The front end of a hollow drive shaft must pass up to 24 N·m at 2400 rpm into a sliding splined coupling, so that a robot's wrist can be pulled off forward; 300 a year, running in grease. Taking the rear face of its ball bearing (40 × 52 × 7 mm, fitted from the front) as zero and forward as positive, the shaft's main tube ends at −74 mm with a 42 mm outside and a socket 35 mm in bore and 21 mm deep, the coupling (47 teeth, module 0.8, 20° flanks, bore 36.2 mm) starts at 12.5 mm, and the next shaft begins at 36 mm. A second shaft turns inside: its bearing, 32 mm outside, is put in from the front to lie at −64 to −57 mm with 0.5 mm of play behind it, and its own coupling, 30 mm across, turns at −18.5 to 34 mm.

Both bearings come from the front, so the outside gets smaller and the bore larger in that direction. The ball bearing passes over the 39 mm spline onto a 40 mm seat and stops at a 42 mm shoulder. The seat runs on to 12 mm, where its end keeps the coupling in place with 0.5 mm of play.

The spline is 14 mm long and ends at 35 mm, 1 mm short of the next shaft. A neck of 35.2 mm behind it, 9 mm long, lets the hob run out. The bore is 32 mm from the front down to a 30 mm step at −64.5 mm, so it seats the inner bearing and clears the inner coupling by 1 mm.

The neck's wall is then only 1.6 mm, yet 24 N·m gives about 9 MPa of shear there. I turn it from quenched and tempered 42CrMo4 tube and hob the teeth in that state. A 20 mm spigot centres it for welding. This steel hardens and can crack beside a cold weld, so the joint is preheated to about 250 °C and cools slowly; the seats are ground afterwards.

The model, in FreeCAD:

```python
"""J5 tube end. z points forward from the end of the main tube, so the ball bearing's rear face is at z = 74.
J5_TUBE_TO, J5_SHAFT_TO, TUBE_BEARING_Z and J6_SHAFT_TO are measured from the robot's elbow axis instead."""

import math
import FreeCAD as App
import Part
from FreeCAD import Vector

CHAMFER = 0.5  # lead-in on every seat and turned edge
SLIP = 0.02  # comes off a shaft or spigot that slides into its H7 seat
TIGHT = 0.012  # added to a shaft on which a bearing is pressed
END_PLAY = 0.5  # at each end of what floats on a spline
J5_TUBE_D = 42
J5_SPIGOT_D = 35
J5_STUB_BORE = 30
J5_SEAT_D = 40
J5_TUBE_TO = 735
J5_SHAFT_TO = 844
SPIGOT_L = 20
TUBE_BEARING_Z = 809
J6_SHAFT_TO = 813
J6_BEARING_IN = 68


class Spline:
    """An involute spline: its tip and the bore of its hub, its length, and the neck behind it in which the hob runs out."""
    def __init__(self, teeth, tip, bore, length, neck_d, neck):
        self.teeth, self.tip, self.bore = teeth, tip, bore
        self.length, self.neck_d, self.neck = length, neck_d, neck

    @property
    def reach(self):
        return self.length + self.neck


SPLINE_MODULE = 0.8
J5_SPLINE = Spline(47, 39, 36.2, 14, 35.2, 9)
BEARINGS = {"6005": (25, 47, 12), "6208": (40, 80, 18), "6804": (20, 32, 7), "6808": (40, 52, 7), "6812": (60, 78, 10), "6901": (12, 24, 6)}


def polar(r, angle):
    return Vector(r * math.cos(math.radians(angle)), r * math.sin(math.radians(angle)), 0)


def spin(section):
    """Revolves an (r, z) section about z."""
    # drawn on the -x side, where the seam falls in a gap between two teeth
    points = [Vector(-r, 0, z) for r, z in section]
    face = Part.Face(Part.makePolygon(points + points[:1]))
    return face.revolve(Vector(0, 0, 0), Vector(0, 0, 1), 360)


def stepped(outside, inside, chamfer=CHAMFER):
    """The section of a turned piece. outside, inside: z, diameter, z, diameter, ... z from the bottom up. Outer corners are chamfered, a low step over its whole height."""
    def contour(steps):
        return [(steps[k] / 2, steps[k + side]) for k in range(1, len(steps), 2) for side in (-1, 1)]

    points, section = contour(outside) + contour(inside)[::-1], []
    for before, here, after in zip(points[-1:] + points, points, points[1:] + points[:1]):
        corner = Vector(here[0], here[1], 0)
        a, b = Vector(before[0], before[1], 0) - corner, Vector(after[0], after[1], 0) - corner
        step = abs(a.x + b.x)
        c = step if step < 1.15 * chamfer else min(chamfer, 0.4 * a.Length, 0.4 * b.Length)
        if c and b.cross(a).z > 0:
            for way in (a, b):
                p = corner + way * (c / way.Length)
                section.append((p.x, p.y))
        else:
            section.append(here)
    return [p for p, following in zip(section, section[1:] + section[:1]) if math.dist(p, following) > 1e-6]


BACKLASH, HOB_TIP = 0.06, 0.38  # in modules


def toothed(module, teeth, backlash=BACKLASH):
    """The outline of a 20 degree involute gear with a hobbed root; a tooth lies on +x."""
    angle, pitch = math.radians(20), module * teeth / 2
    base, tip, corner = pitch * math.cos(angle), pitch + 1.02 * module, HOB_TIP * module
    half = (math.pi / 2 - backlash) * module / 2
    sink = 1.25 * module - corner
    shift = half + sink * math.tan(angle) + corner / math.cos(angle)
    flank = []
    for k in (0, 0.75, 1):
        lean = (math.pi / 2 - angle) * k
        x, y = sink * math.tan(lean) + corner * math.sin(lean), pitch - sink - corner * math.cos(lean)
        flank.append((math.hypot(x, y), (shift + sink * math.tan(lean)) / pitch - math.atan2(x, y)))
    start = flank[-1][0]
    for k in (0.45, 1):
        r = start + (tip - start) * k
        pressure = math.acos(base / r)
        flank.append((r, half / pitch + math.tan(angle) - angle - math.tan(pressure) + pressure))
    edges, step = [], 360 / teeth
    for k in range(teeth):
        rising = [polar(r, k * step - math.degrees(a)) for r, a in flank]
        falling = [polar(r, k * step + math.degrees(a)) for r, a in reversed(flank)]
        following = polar(flank[0][0], (k + 1) * step - math.degrees(flank[0][1]))
        points = [*rising, polar(tip, k * step), *falling]
        edges += [Part.Arc(*points[n:n + 3]).toShape() for n in range(0, 10, 2)]
        edges.append(Part.LineSegment(falling[-1], following).toShape())
    return Part.Wire(edges)


def hob(blank, module, teeth, z0, z1):
    """Cuts the teeth into a blank."""
    gear = Part.Face(toothed(module, teeth)).extrude(Vector(0, 0, z1 - z0))
    gear.translate(Vector(0, 0, z0))
    gaps = Part.makeCylinder(module * (teeth + 6) / 2, z1 - z0, Vector(0, 0, z0)).cut(gear)
    return blank.cut(gaps)


def splined_end(spline, end):
    """The last steps of a shaft: the neck, and the blank for the teeth."""
    return end - spline.reach, spline.neck_d, end - spline.length, spline.tip, end


def hob_spline(blank, spline, end):
    return hob(blank, SPLINE_MODULE, spline.teeth, end - spline.length, end)


PILOT_BORE = BEARINGS["6804"][1]
J5_END_L = J5_SHAFT_TO - J5_TUBE_TO
J5_END_STEPS = ((-SPIGOT_L, J5_SPIGOT_D - SLIP, 0, J5_TUBE_D, TUBE_BEARING_Z - J5_TUBE_TO, J5_SEAT_D + TIGHT, *splined_end(J5_SPLINE, J5_END_L)),
                (-SPIGOT_L, J5_STUB_BORE, J6_SHAFT_TO - J6_BEARING_IN - END_PLAY - J5_TUBE_TO, PILOT_BORE, J5_END_L))

part = spin(stepped(*J5_END_STEPS))
part = hob_spline(part, J5_SPLINE, J5_END_L)

result = part
Part.show(result)
```
